Six small worm drives move an artificial hand. Each worm needs a bearing at its motor end that carries side load and end thrust, so that neither reaches the gearmotor.

Measured along the worm's axis from the face of the shim behind the bearing:
- Housing bore: 8 mm, open for 3.2 mm.
- Shim: 8 mm outside, 4 mm bore.
- Worm journal: 4 mm diameter. Its end, a ring from 2.6 to 3.7 mm diameter, stands at 0.97 mm; a 4.6 mm collar begins at 3.1 mm.
- A 2 mm motor shaft passes through the middle into the worm.
- End play: 0.04 to 0.09 mm, adjusted with the shims.

Static load with a digit locked: 960 N thrust toward the motor, 400 N sideways. Running thrust: 184 N at most. Speed: up to 375 rpm, in grease. The bearing must slide out for service. Needed: 720 a year.

Side load and thrust meet in 3 mm of length, which leaves no room for separate bearings. A plain cup takes both: its wall guides the journal and its floor stops the worm's end. Phosphor bronze runs well against hardened steel in grease, and the shape is simple turning.

The floor is 0.9 mm thick, leaving 0.07 mm nominal play. The worm's end bears on 5.4 mm², so running thrust gives 184 / 5.4 = 34 MPa and the locked load about 180 MPa, without motion. Behind the worm's end the shim is open, so the locked load also bends the floor, with a lever of 0.42 mm to the wall: 960 × 0.42 / (π × 4.03) = 32 N mm per mm, on a section of 0.9² / 6 = 0.135 mm², gives about 240 MPa. Hard-drawn bronze, which yields at about 450 MPa, holds this; soft or cast bronze may not. The bore is 4.03 mm. After the chamfers about 1.3 mm of journal bears on it: 400 / (4 × 1.3) = 77 MPa, also static.

At 2.7 mm long, the cup stays 0.4 mm short of the worm's collar. Its outside is 7.98 mm, a sliding fit in the housing. A 2.6 mm hole in the floor clears the motor shaft.

CAD program (CadQuery, mm):

```python
"""Thrust cup. The worm's rear bearing: its wall takes 400 N with a digit locked, and its floor the thrust.

The worm's axis is z, and the cup's mouth looks to +z, away from the motor. z = 0 is the worm's middle; the shim's face lies at z = -7.2.
"""

import cadquery as cq

RUN = 0.03  # play of a pin in a reamed bore
LEAD_IN = 0.3
JOURNAL_D = 4
REAR_BORE_D = 8
RETAINER_FACE = -7.7
SHIM = (8, 4, 0.5)
CUP_L, CUP_FLOOR, CUP_PLAY = 2.7, 0.9, 0.02  # the worm's end presses the floor with 34 MPa at the highest running thrust; a flanged bush takes the thrust the other way
CUP_BACK = RETAINER_FACE + SHIM[2]
D_MOUTH = 2.6


def turned(profile):
    """A solid of revolution about z from (diameter, z) points."""
    return cq.Workplane("XZ").polyline([(d / 2, z) for d, z in profile]).close().revolve(360, (0, 0), (0, 1))


CUP_D, CUP_MOUTH = REAR_BORE_D - CUP_PLAY, CUP_BACK + CUP_L
CUP_OUTSIDE = [(CUP_D - 2 * LEAD_IN, CUP_MOUTH), (CUP_D, CUP_MOUTH - LEAD_IN), (CUP_D, CUP_BACK)]
CUP_INSIDE = [(JOURNAL_D + RUN + LEAD_IN, CUP_MOUTH), (JOURNAL_D + RUN, CUP_MOUTH - LEAD_IN / 2), (JOURNAL_D + RUN, CUP_BACK + CUP_FLOOR), (D_MOUTH, CUP_BACK + CUP_FLOOR)]

cup = turned([*CUP_OUTSIDE, (D_MOUTH, CUP_BACK), *CUP_INSIDE[::-1]])

result = cup
```
